- A one-way door in the rear wall of a robot's suction chamber. The running pump shuts it; when the robot is lifted out, the trapped water opens it.
- Datum: the pivot axis, horizontal, 2.05 mm behind the chamber wall.
- Window in that wall: 120 mm wide, from 4.5 to 27.5 mm below the axis.
- The flap hangs in a duct behind the wall, 145.4 mm wide inside. Its floor is 32 mm below the axis, its roof 4 mm above.
- Each side of the duct has a slot 3.9 mm high at the axis, open towards the chamber wall, which closes it once fitted.
- Suction: up to 0.05 bar across the flap.
- It should open by at least 35 degrees, and no spring may be needed.
- Chlorinated water. 60,000 a year.

The flap must move under a little water, so it should be light. Polypropylene at about 2 mm weighs some 9 g and is indifferent to chlorine. Suction presses it on the window with 0.005 x 120 x 23 = 14 N. Across a 23 mm span that bends it with under 1 MPa, so it needs no ribs.

It laps the window by 3 mm below and 12 mm at each side, and its face follows the slight lean of the wall. At 144.6 mm wide it clears the duct by 0.4 mm a side. Two 3.5 mm pivots are moulded on and drop into the open slots, so there is no pin to fit.

Above the axis I leave a strip 2.6 mm high. As the flap swings out, the strip turns in and meets the wall at a little over 40 degrees, so the flap is its own stop. The mould's parting steps to the middle of the pivots.

The model, in CadQuery:

```python
"""Drain flap, drawn in its place in the robot: x runs across from the middle, y to the rear, z up from the floor.
The pivot axis lies at y = 131.7, z = 225.5. The tub is the suction chamber."""

import cadquery as cq

WALL = 2.5  # usual wall of the mouldings
DECK_Z = 150.5
TUB_REAR = 128
GRID_X = 75
DRAIN_Z = (198, 221)
DRAIN_PIVOT = 225.5
DRAIN_AXIS = 2.05


def tub_back(z):
    """The outer face of the tub's rear wall at height z."""
    return TUB_REAR + WALL - 1.6 * (310 - z) / (310 - DECK_Z)


seat, (low, high) = tub_back(DRAIN_PIVOT), DRAIN_Z

flap = (
    cq.Workplane("YZ")
    .polyline([
        (tub_back(low - 3) + 0.02, low - 3),
        (seat + 1.8, low - 3),
        (seat + 2, high),
        (seat + 3.6, DRAIN_PIVOT - 1),
        (seat + 3.6, DRAIN_PIVOT + 2.6),
        (seat + 1.6, DRAIN_PIVOT + 2.6),
        (seat + 1.6, DRAIN_PIVOT - 1),
        (seat + 0.02, high + 2.5),
    ])
    .close()
    .extrude(GRID_X - 2.7, both=True)
)

peg = (
    cq.Workplane("YZ", origin=(GRID_X - 9, seat + DRAIN_AXIS, DRAIN_PIVOT))
    .circle(3.5 / 2)
    .extrude(9 - 0.8)
    .faces(">X")
    .chamfer(0.3)
)

result = flap.union(peg).union(peg.mirror("YZ"))
```
